Each arm of a sealed plastic drone hull holds a speed controller that loses 3.5 W, and the only way out for the heat is the arm's roof: 2 mm of ABS, cooled outside by the propeller's wash. This part passes the heat from the controller to the roof. The controller's cooling plate is 32 mm long and 20 wide, and is taped on. A bed of adhesive 2 mm thick, at 1 W/m K, joins the part to the roof. Measured along the arm from the middle of the controller, two locating pins of 2.5 mm stand 28 mm inboard and 25 mm outboard on the centre line. The arm narrows outward and, under the bed of adhesive, leaves about 21 mm of width at 29 mm outboard. Four go into every craft, so we need 12,000 a year.

Plastic is the bottleneck. Through 2 mm of ABS at 0.2 W/m K, the controller's own 640 mm² would need a drop of 55 K for 3.5 W. Spread over 1,720 mm² it needs 20 K, and the adhesive adds 4.

So the plate is as large as the arm comfortably takes: 62 mm long, 32 wide at the inner part, and tapering to 19 at the outer end. Nearly pure aluminium conducts best among the cheap sheets, and it carries no load. 1 mm is enough to spread the heat over these distances.

Two 3 mm holes, 53 mm apart, drop over the pins and hold the plate in place while the adhesive sets. The corners are rounded to 3 mm. Holes and outline come from one stroke of a compound die, which pays at 12,000 a year.

CAD program (CadQuery, mm):

```python
"""Heat spreader."""

import cadquery as cq

SPREADER = ((-33, 16), (-8, 16), (29, 9.5))
SPREADER_T = 1
SPREADER_PINS, SPREADER_HOLE, SPREADER_ROUND = (-28, 25), 3, 3


def spreader_outline():
    return [(x, -y) for x, y in SPREADER] + list(SPREADER[::-1])


plate = (
    cq.Workplane("XY")
    .polyline(spreader_outline())
    .close()
    .extrude(SPREADER_T)
    .edges("|Z")
    .fillet(SPREADER_ROUND)
    .faces(">Z")
    .workplane(origin=(0, 0, 0))
    .pushPoints([(x, 0) for x in SPREADER_PINS])
    .hole(SPREADER_HOLE)
)

result = plate
```
